A link pushes and pulls this lever, and the lever rocks a gear through 47°, 24 times a second. The link's force peaks at 5 N.

It lies flat on the gear. Datum: the gear's axis, with x midway between the two drive dowels; mm.

- Gear hub: 3.1 diameter, rising through the lever.
- Drive dowels: 1.2 diameter, 2.9 from the axis, at ±45°. They are bonded into the gear, with the lever as their jig.
- Link pin: a rivet with a 1.0 shank, 7.2 from the axis at 3.5°, rolled over on the side away from the gear.
- Axle head: 3.8 diameter, 0.86 above the gear's face. It's the only thing that stops the lever lifting off.

Each craft has a right drive and a left one, mirror images, with one lever each. That makes twenty a year. Low inertia is worth having.

Everything here lies in one plane, so the lever is cut by laser from 0.76 mm sheet, and its four holes are then drilled in one jig. The sheet leaves 0.1 mm under the axle's head. Aluminium 6061 keeps the inertia low and takes a rivet well. The flat form is simply turned over for the left drive.

The outline wraps the gear hub, both dowels and the link pin with a 1.3 mm radius. That leaves 0.8 mm of metal round the rivet and 0.7 mm round each dowel.

With 2.5 N direct and 5 x 5.15 / 4.1 = 6.3 N as a couple, each dowel takes 6.8 N, or 7 MPa on 1.2 x 0.76 mm.

The centre hole is 3.2 mm, loose on the hub, because the dowels do the locating. It also stays under the 3.8 mm axle head, which overlaps it by 0.3 mm all round and holds the lever down.

The model, in FreeCAD:

```python
"""Rocker lever. Lies on the rocking gear, under the axle's head; the left one is turned over."""

from math import acos, atan2, cos, degrees, dist, radians, remainder, sin, sqrt
import FreeCAD as App
import Part
from FreeCAD import Vector


def polar(radius, angle, centre=(0, 0)):
    return (centre[0] + radius * cos(radians(angle)), centre[1] + radius * sin(radians(angle)))


def bearing(a, b):
    return degrees(atan2(b[1] - a[1], b[0] - a[0]))


def meshed(turn, teeth, other_teeth, direction):
    """How far a gear is turned when it meshes with one that is turned by turn, and lies in that direction from it."""
    return direction + 180 + 180 / other_teeth - (turn - direction) * teeth / other_teeth


SEAT_PLAY = 0.1  # play of the centre hole on the gear's hub, on the diameter; it takes no glue
MODULE = 0.3
PINION_TEETH = 9
WHEEL_TEETH = 43
CENTRES = MODULE * (PINION_TEETH + WHEEL_TEETH) / 2
STROKE_MODULE = 0.4
ROCKER_TEETH = 24
WING_TEETH = 14
STEP_UP = ROCKER_TEETH / WING_TEETH
THROW = 2.85
ROCKER_ARM = 7.2
STROKE = 80
WING_ANGLE = 24
WEB_T, WEB_W = 0.76, 2.6  # the crank's web and the rocker's lever
ROCKER_HUB_D = 3.1
LEVER_DOWEL_R = 2.9
LEVER_DOWEL_TURN = 45
RIVET_D = 1.0
PIVOT_X, PIVOT_Y = 9.5, STROKE_MODULE * WING_TEETH / 2
FRONT_PIVOT = (PIVOT_X, -PIVOT_Y)
MOTOR_AT = (5, 5.7)
IDLER_AT = polar(CENTRES, 90, MOTOR_AT)
CRANK_AT = polar(CENTRES, -17, IDLER_AT)
ROCKER_AT = polar(STROKE_MODULE * (ROCKER_TEETH + WING_TEETH) / 2, -45, FRONT_PIVOT)
LID_DOWEL_D = 1.2
ROCKER_MID = bearing(ROCKER_AT, CRANK_AT) - degrees(acos(sqrt(ROCKER_ARM**2 - THROW**2) / dist(ROCKER_AT, CRANK_AT)))
ROCKER_ANGLE = ROCKER_MID - (STROKE / 2 - WING_ANGLE) / STEP_UP
DOWEL_CLOCK = 90 / WING_TEETH  # a quarter of a pitch, so that two like pinions mesh with their arms at equal angles
PINION_TURN = {-1: 180 - WING_ANGLE - DOWEL_CLOCK, 1: 180 + WING_ANGLE - DOWEL_CLOCK}
ROCKER_CLOCK = remainder(ROCKER_ANGLE - meshed(PINION_TURN[-1], WING_TEETH, ROCKER_TEETH, bearing(FRONT_PIVOT, ROCKER_AT)), 360 / ROCKER_TEETH)
LEVER_DOWELS = [polar(LEVER_DOWEL_R, way * LEVER_DOWEL_TURN) for way in (-1, 1)]
LEVER_EYE = polar(ROCKER_ARM, ROCKER_CLOCK)


def grown(points, radius):
    """A polygon, widened all round by radius."""
    corners = [Vector(x, y, 0) for x, y in points]
    return Part.Face(Part.makePolygon(corners + corners[:1])).makeOffset2D(radius)


def lever_outline():
    corners = [(-1.1, -0.9), LEVER_DOWELS[0], LEVER_EYE, LEVER_DOWELS[1], (-1.1, 0.9)]
    return grown(corners, WEB_W / 2)


def hole(radius, at=(0, 0)):
    return Part.makeCylinder(radius, WEB_T + 2, Vector(at[0], at[1], -1))


lever = lever_outline().extrude(Vector(0, 0, WEB_T))
lever = lever.cut(hole((ROCKER_HUB_D + SEAT_PLAY) / 2))
for dowel in LEVER_DOWELS:
    lever = lever.cut(hole(LID_DOWEL_D / 2, dowel))
lever = lever.cut(hole(RIVET_D / 2, LEVER_EYE))

result = lever
Part.show(result)
```
